This tube carries the pile of a floor robot's wet mop roller and slides over its drive. Measure from the drive end; the roller is 175 mm long. A fixed motor housing enters there, 28.7 mm across at the mouth and 27.5 mm at 65 mm depth. From 74.2 to 81.7 mm depth follows a coupling with three round lobes, each of 2.9 mm radius on a 6.4 mm radius. At the far end a plug with a bearing is bonded in, 8 mm deep and 30.75 mm across. The pile sleeve is 34 mm inside. The roller turns at 220 rpm with up to 0.5 N m, pressed on the floor with 6.5 N, always wet; the owner pulls it off to clean it. We build 300,000 a year, without collapsing cores.

A wall inside the tube has to take the coupling, so two long cores come from the ends and meet at a 2 mm web, 82 mm in. That is close to the roller's middle, and the coupling stands almost over the centre of the floor's push.

Outside, the tube is a plain 34 mm for the pile. The bore is 30.8 mm at both ends and narrows by 0.52 degrees toward the web, about as the housing does, so some 1 mm of air remains all along it. The wall grows from 1.6 to about 2.4 mm.

On the web stands an 8 mm deep socket of the coupling's shape, 0.25 mm larger all round so that it slips on wet, with a 1.65 mm wall. At peak each lobe carries 0.5 / (3 x 0.0064) = 26 N. Rounded roots on the web spread that load. PC-ABS is tougher than plain ABS when a roller is dropped.

CAD program (build123d, mm):

```python
"""Roller tube."""

import math
from functools import cache
from build123d import *

SIDES = (1, -1)  # left, right
DRAFT = 0.6
THIN = 2
THIN_COVE = 0.9
ROOT = 0.5


def polar(centre, r, angle):
    return centre[0] + r * math.cos(math.radians(angle)), centre[1] + r * math.sin(math.radians(angle))


ROLLER_Y = (-165, 10)
TUBE_R = 17
WEB_Y = -72


def lobes(circles, inset=0, blend=0):
    """Circles run together, with blends where they meet."""
    with BuildSketch() as sketch:
        for at, r in circles:
            with Locations(at):
                Circle(r - inset)
        if blend:
            on = lambda v: sum(abs(math.dist((v.X, v.Y), at) - r + inset) < 1e-4 for at, r in circles)
            fillet([v for v in sketch.vertices() if on(v) > 1], blend + inset)
    return sketch.sketch


PLANES = {"z": (Plane.XY, 1), "y": (Plane.XZ, -1), "x": (Plane.YZ, 1)}


def prisms(sketches, start, end, axis="z", draft=DRAFT, r=0):
    """Extrusions that have the sketch's size at start, and narrow toward end, where r rounds them."""
    plane, sign = PLANES[axis]
    solids = []
    for sketch in sketches if isinstance(sketches, list) else [sketches]:
        for face in sketch.faces():
            solid = Solid.extrude(face, (0, 0, sign * (end - start)))
            if draft:
                sides = [f for f in solid.faces() if f.bounding_box().size.Z > 0.01]
                solid = solid.draft(sides, Plane.XY, draft * math.copysign(1, sign * (end - start)))
            if r:
                solid = solid.fillet(r, max(solid.faces(), key=lambda f: abs(f.center().Z)).edges())
            solids.append(solid.moved(plane.location * Pos(0, 0, sign * start)))
    return solids


def pad(sketches, start, end, axis="z", draft=DRAFT, r=0):
    add(prisms(sketches, start, end, axis, draft, r))


def pocket(sketches, start, end, axis="z", draft=DRAFT, r=0):
    add(prisms(sketches, start, end, axis, draft, r), mode=Mode.SUBTRACT)


def inside_corners(piece, level, axis="z"):
    """The edges in which walls stand on the floors, or hang from the roofs, at that level."""
    plane, sign = PLANES[axis]
    corners = ShapeList()
    for floor in piece.faces().filter_by(plane).filter_by(lambda f: abs(f.center().dot(plane.z_dir) - sign * level) < 0.001):
        normal = floor.normal_at()
        corners += [e for e in floor.edges() if any(piece.part.is_inside(e @ 0.5 + (normal + s * normal.cross(e % 0.5)) * 0.05) for s in SIDES)]
    return corners


def cones(places, d, start, end, axis="z", draft=DRAFT):
    plane, sign = PLANES[axis]
    length, way = abs(end - start), plane.z_dir * math.copysign(1, sign * (end - start))
    feet = [Plane(plane.from_local_coords((*at[:2], sign * start)), z_dir=way) for at in places]
    if not draft:
        return [Solid.make_cylinder(d / 2, length, foot) for foot in feet]
    return [Solid.make_cone(d / 2, d / 2 - length * math.tan(math.radians(draft)), length, foot) for foot in feet]


def posts(places, d, start, end, axis="z", draft=DRAFT):
    add(cones(places, d, start, end, axis, draft))


def holes(places, d, start, end, axis="z", draft=DRAFT):
    add(cones(places, d, start, end, axis, draft), mode=Mode.SUBTRACT)


def coupling_outline(grow):
    return lobes([((0, 0), 4.8), *[(polar((0, 0), 6.4, a), 2.9) for a in (90, 210, 330)]], -grow, 2.2)


TUBE_BORE = TUBE_R - 1.6


@cache
def make_roller_tube():
    """About the roller's axis, z. The drive end lies at z = 10, and depth runs from it toward -z."""
    y0, y1 = ROLLER_Y
    with BuildPart() as tube:
        posts([(0, 0)], 2 * TUBE_R, y0, y1, draft=0)
        holes([(0, 0)], 2 * TUBE_BORE, y0, WEB_Y - THIN, draft=0.52)
        holes([(0, 0)], 2 * TUBE_BORE, y1, WEB_Y, draft=0.52)
        pad(coupling_outline(1.9), WEB_Y - 1, WEB_Y + 8)
        fillet(inside_corners(tube, WEB_Y) + inside_corners(tube, WEB_Y - THIN), THIN_COVE)
        pocket(coupling_outline(0.25), WEB_Y + 8, WEB_Y, r=ROOT)
    return tube.part


result = make_roller_tube()
```
